Side wall of a field robot's welded hull, 416 mm wide. Datum: ground, and midway between the axles; front is −y.

- Axles at y ±256, z 165. Each housing has a 70 mm spigot and M6 holes at (±37, ±20) and (±42, 0).
- The rear housing shifts 1.5 mm each way along y. Its jack block needs two M6 threads at y 197, z 165 ±15. On the opposite wall the front housing shifts.
- Rail on top at z 365: M5 at y 0 and ±110.
- End covers: upright at y ±418 from z 182 to 250, then 40° up to z 365 and 45° down to z 123. M4 threads 30, 90 and 150 up the slope, 30 down the chin; 2 mm seal beneath.
- Rail and cover screws lie 16 mm inside the outer face.
- Bay floor at z 228, |y| < 148, must drain outward.
- Loads: 760 N weight, 3.1 kN belt pull between axles.
- 40 a year.

The wall must hold two axles and give covers and rail something to screw to. One folded sheet does both: 3 mm 5052, which welds and bends well, laser cut, with five flanges folded inward.

Each flange reaches 24 mm from the outer face. The bend takes 7, so a pressed-in M4 nut at 16 lies on flat metal. The sloping flanges sit 2 mm below the covers for the seal. The flanges stop short of each other at the corners, and the reliefs are welded shut.

The front spigot gets a 70.3 mm round hole. At the rear it is 3 mm longer for belt adjustment, and the screws' slots open into it. The belt's 3.1 kN on the front hole's 70 x 3 mm is 15 MPa.

Two 8 mm holes with their lower edge at z 228 drain the bay. Since the opposite wall has its axles the other way round, the same plate turned half round serves there.

The model, in CadQuery:

```python
"""Side plate. Outer face on x = 0; five flanges fold inward to carry rails and covers."""

import math
import cadquery as cq

WHEELBASE = 512
TYRE_D = 330
AXLE_Z = TYRE_D / 2
HULL_W, HULL_TOP = 416, 365
HULL_BOTTOM = 123
NOSE_Y, NOSE_LOW, NOSE_HIGH = 418, 182, 250
BROW, CHIN = 40, 45
BROW_L = (HULL_TOP - NOSE_HIGH) / math.sin(math.radians(BROW))
TOP_Y = NOSE_Y - BROW_L * math.cos(math.radians(BROW))
BOTTOM_Y = NOSE_Y - (NOSE_LOW - HULL_BOTTOM) / math.tan(math.radians(CHIN))
HULL_T, HULL_R, FLANGE_W, FLANGE_SETBACK, MITRE = 3, 4, 24, 9, 1.5
SIDE_X = HULL_W / 2
FLOOR_Z = 228
DRAIN_D = 8
DRAIN_Y = 110
COVER_SCREW_X = 192
BROW_SCREWS = (30, 90, 150)
CHIN_SCREW = 30
GASKET_GAP = 2
SPIGOT_HOLE = 70.3
TIE_HOLES, CASE_HOLES = [(x, y) for x in (-37, 37) for y in (-20, 20)], [(-42, 0), (42, 0)]
HOUSING_HOLES = TIE_HOLES + CASE_HOLES
BELT_TRAVEL = 3  # the belted axle slides in the side plate, from 3 of slack in the belt to 3 of stretch
JACK_X = -59
JACK_PITCH = 30
JACK_HOLES = [(JACK_X, s * JACK_PITCH / 2) for s in (-1, 1)]
TOP_RAIL_SCREWS = (-110, 0, 110)
CLEAR = {3: 3.4, 4: 4.5, 5: 5.5, 6: 6.6, 8: 9}
CLINCH_HOLE = {4: 5.4, 6: 8.7}
X = cq.Vector(1, 0, 0)
Z = cq.Vector(0, 0, 1)


def shifted(points, by):
    """The corners of a closed polyline whose sides have each moved to their left."""
    ends = [cq.Vector(*p, 0) for p in points + points[:1]]
    ways = [(b - a).normalized() for a, b in zip(ends, ends[1:])]
    starts = [a + Z.cross(way) * d for a, way, d in zip(ends, ways, by)]
    meet = [
        starts[k] + ways[k] * ((starts[k - 1] - starts[k]).cross(ways[k - 1]).z / ways[k].cross(ways[k - 1]).z)
        for k in range(len(ways))
    ]
    return [(p.x, p.y) for p in meet]


# The corner reliefs are welded shut with the hull; no bead is drawn
half = [(BOTTOM_Y, HULL_BOTTOM), (NOSE_Y, NOSE_LOW), (NOSE_Y, NOSE_HIGH), (TOP_Y, HULL_TOP)]
bend = HULL_R + HULL_T
insets = [bend + GASKET_GAP, GASKET_GAP, bend + GASKET_GAP, bend, bend + GASKET_GAP, GASKET_GAP, bend + GASKET_GAP, 0]
web = shifted(half + [(-y, z) for y, z in half[::-1]], insets)

plate = cq.Workplane("YZ").polyline(web).close().extrude(-HULL_T)
for k, (a, b) in enumerate(zip(web, web[1:])):
    if insets[k] >= bend:
        edge = cq.Vector(0, *b) - cq.Vector(0, *a)
        before, after = (MITRE if insets[k + way] >= bend else FLANGE_SETBACK for way in (-1, 1))
        start = cq.Vector(0, *a) + edge.normalized() * before
        flange = (
            cq.Workplane(cq.Plane(origin=start, xDir=X, normal=edge))
            .moveTo(0, -1)
            .lineTo(0, 0)
            .tangentArcPoint((-bend, bend), relative=False)
            .lineTo(-FLANGE_W, bend)
            .lineTo(-FLANGE_W, HULL_R)
            .lineTo(-bend, HULL_R)
            .tangentArcPoint((-HULL_T, 0), relative=False)
            .lineTo(-HULL_T, -1)
            .close()
            .extrude(edge.Length - before - after)
        )
        plate = plate.union(flange)

fixed_axle = (
    cq.Workplane("YZ", origin=(0, -WHEELBASE / 2, AXLE_Z))
    .circle(SPIGOT_HOLE / 2)
    .pushPoints(HOUSING_HOLES)
    .circle(CLEAR[6] / 2)
    .extrude(-HULL_T)
)
plate = plate.cut(fixed_axle)

belted_axle = (
    cq.Workplane("YZ", origin=(0, WHEELBASE / 2, AXLE_Z))
    .slot2D(BELT_TRAVEL + SPIGOT_HOLE, SPIGOT_HOLE)
    .extrude(-HULL_T)
)
for x, y in (hole for hole in HOUSING_HOLES if hole[0] > 0):
    belted_axle = (
        belted_axle.pushPoints([(0, y)])
        .slot2D(2 * x + BELT_TRAVEL + CLEAR[6], CLEAR[6])
        .extrude(-HULL_T)
    )
belted_axle = belted_axle.pushPoints(JACK_HOLES).circle(CLINCH_HOLE[6] / 2).extrude(-HULL_T)
plate = plate.cut(belted_axle)

drains = (
    cq.Workplane("YZ")
    .pushPoints([(y, FLOOR_Z + DRAIN_D / 2) for y in (-DRAIN_Y, DRAIN_Y)])
    .circle(DRAIN_D / 2)  # the bay drains outward
    .extrude(-HULL_T)
)
plate = plate.cut(drains)

screw_x = COVER_SCREW_X - SIDE_X
brow_holes = (
    cq.Workplane("XY", origin=(screw_x, -NOSE_Y, NOSE_HIGH))
    .transformed(rotate=(BROW, 0, 0))
    .pushPoints([(0, s) for s in BROW_SCREWS])
    .circle(CLINCH_HOLE[4] / 2)
    .extrude(-2 * HULL_T)
)
chin_hole = (
    cq.Workplane("XY", origin=(screw_x, -NOSE_Y, NOSE_LOW))
    .transformed(rotate=(180 - CHIN, 0, 0))
    .pushPoints([(0, -CHIN_SCREW)])
    .circle(CLINCH_HOLE[4] / 2)
    .extrude(-2 * HULL_T)
)
for holes in (brow_holes, chin_hole):
    plate = plate.cut(holes).cut(holes.mirror("XZ"))

top_holes = (
    cq.Workplane("XY", origin=(screw_x, 0, HULL_TOP))
    .pushPoints([(0, y) for y in TOP_RAIL_SCREWS])
    .circle(CLEAR[5] / 2)
    .extrude(-2 * HULL_T)
)
plate = plate.cut(top_holes)

result = plate
```
